- A gantry column carries a 20 mm head plate that reaches inward under a crossbeam. Two of these parts per column support that reach.
- Datum: the corner where the column's inner face meets the plate's underside. A fillet weld runs along it and joins the two.
- The plate reaches 370 mm inward from the datum and is 220 mm wide.
- The column is a 200 mm square tube with 20 mm corner radii, so its face is flat to 80 mm either side of the middle.
- Two M16 bolts enter the plate from above, 280 mm inward and 50 mm either side of the middle. Keep clear of their threads.
- Load: the bolt pair pushes or pulls 16 kN at worst, shared by two parts.
- Welded steel structure, painted, indoors with coolant mist.
- Needed: 240 a year.

Each gusset takes 8 kN at 280 mm from the column, a moment of 2.2 kNm. The plate alone would bend under that, so the gusset needs depth at the column.

It is laser-cut from 10 mm S235, which welds readily to both neighbours. It is 220 mm high, and 208 mm of that stand against the column, below the snipe. The bending stress there is 2.24 million / (10 x 208² / 6) = 31 MPa, low for S235. The run of 345 mm goes past the bolts and stops 25 mm short of the plate's edge, leaving room to end the weld.

The long edge is cut away as a slope, because the moment falls to nothing toward the tip. Both ends keep a blunt 12 mm edge for the weld to wrap round. At 10 mm thick, a gusset centred 75 mm from the column's middle just stays on the flat of the tube and clear of the bolts.

The corner at the datum has a 12 mm snipe. A square corner would foul the fillet weld between column and plate, and hold the gusset off one of them by the length of the weld's leg. The snipe clears legs of up to 12 mm.

The model, in CadQuery:

```python
"""Knee gusset, drawn flat: from the datum corner, x runs inward under the plate and y runs down the column."""

import cadquery as cq

RIB_T, NOSE = 10, 12
SNIPE = 12  # clears the fillet weld between column and plate
KNEE = (345, 220)


def profile(corners, t):
    """A plate on z = 0 with a straight-sided outline."""
    return cq.Workplane("XY").polyline(corners).close().extrude(t)


def gusset(run, rise):
    return profile([(SNIPE, 0), (run, 0), (run, NOSE), (NOSE, rise), (0, rise), (0, SNIPE)], RIB_T)


result = gusset(*KNEE)
```
